Each eye of a toy robot is to appear as an even, unbroken green ring, about 18 mm across with a thin line, lit by three small green LEDs. Design the part that turns their light into that ring.

Depths are ahead of the body's upright axis:

- LED board: face at 18.5 mm, with free spaces between the LEDs.
- Visor: its back has a 34.2 mm radius about an upright axis at 2.3 mm, and 80 mm up and down.
- Mask: 1.5 mm thick, 0.3 mm behind the visor, with an 18.4 mm hole centred 10.2 mm from the face's middle.
- Divider between the eyes: 1 mm thick at the board, slightly thicker toward the visor.
- Opaque pupil: 15.5 mm across, 1.5 mm thick, pressed in from the front.

Nothing else holds the part, and it must not turn. One shape serves both eyes; 400,000 a year.

Three LEDs behind a narrow ring would show as three spots. This part is therefore a whole dish that diffuses the light, and the pupil covers all but its rim. It is moulded in green light-diffusing polycarbonate.

The dish is 18.2 mm across, 0.1 mm clear of the mask all round. Its floor is 1.4 mm thick, and a rim 1.4 mm wide stands 1.5 mm above it, level with the pupil. That rim is the visible line. The recess is 15.4 mm wide, so the 15.5 mm pupil presses in. Front and floor follow the visor's double curve, with 0.1 mm between rim and visor.

Three 1.6 mm legs on a 5 mm radius reach back to the board between the LEDs. With the visor in front they fix the depth without a fastener. A flat tab behind the mask lies along the divider and stops the dish from turning.

The part in CadQuery (millimetres):

```python
"""Eye ring. A diffusing dish, lit all over from behind. The pupil masks all but its rim.

The z axis is the body's upright axis, forward is -y, and the face's middle is at z = 72.
"""

import math
import cadquery as cq

THIN_WALL = 1.5
DEEP_DRAFT = 0.6
OUTSIDE = 55  # a radius beyond the robot's body
VISOR_Z = 72
VISOR_H = 25.2
VISOR_AXIS = 2.3  # the visor curves about an upright axis this far ahead of the body's
VISOR_IN_R = 34.2
VISOR_CROWN_R = 80
EYE_X, EYE_D, EYE_LINE = 10.2, 18.2, 1.4
MASK_GAP = 0.3
PUPIL_T = 1.5
DIFFUSER_T = 1.4
RING_FRONT_R = VISOR_IN_R - 0.1
RING_LEG_D, RING_LEG_R, DIVIDER_T = 1.6, 5, 1
EYE_BOARD_Y = 18.5


def slope(length, draft):
    return length * math.tan(math.radians(draft))


def front(y, x=0, z=0):
    """An upright plane that faces outward, y ahead of the body's axis."""
    return cq.Workplane("XZ", origin=(x, -y, z))


def post(diameter, length, draft):
    """A round boss or pin with draft: its tip at the origin, its root toward +z."""
    return cq.Solid.makeCone(diameter / 2, diameter / 2 + slope(length, draft), length)


def lens(radius):
    """A body with the visor's double curve, about the visor's centre height."""
    reach = VISOR_H
    edge = radius - VISOR_CROWN_R + math.sqrt(VISOR_CROWN_R**2 - reach**2)
    return (
        cq.Workplane("YZ", origin=(0, -VISOR_AXIS, VISOR_Z))
        .moveTo(0, -reach)
        .lineTo(edge, -reach)
        .threePointArc((radius, 0), (edge, reach))
        .lineTo(0, reach)
        .close()
        .revolve(360, (0, 0), (0, 1))
    )


def eye_disc(diameter):
    return front(0, EYE_X, VISOR_Z).circle(diameter / 2).extrude(OUTSIDE)


back_r = RING_FRONT_R - PUPIL_T - DIFFUSER_T
flat = (  # it lies along the divider between the eyes, and clocks the ring
    front(0, DIVIDER_T / 2 + 0.3, VISOR_Z)
    .center(2, 0)
    .rect(4, EYE_D / 2)
    .extrude(OUTSIDE)
    .intersect(lens(VISOR_IN_R - MASK_GAP - THIN_WALL - 0.1))
)
leg = post(RING_LEG_D, 20, DEEP_DRAFT)
legs = (  # they stand on the eye board between the LEDs
    front(EYE_BOARD_Y, EYE_X, VISOR_Z)
    .polarArray(RING_LEG_R, 0, 360, 3)
    .eachpoint(lambda loc: leg.moved(loc), useLocalCoordinates=True)
    .intersect(lens(back_r + DIFFUSER_T / 2))
)
ring = (
    eye_disc(EYE_D)
    .intersect(lens(RING_FRONT_R))
    .union(flat)
    .cut(lens(back_r))
    .cut(eye_disc(EYE_D - 2 * EYE_LINE).cut(lens(RING_FRONT_R - PUPIL_T)))
    .union(legs)
)

result = ring
```
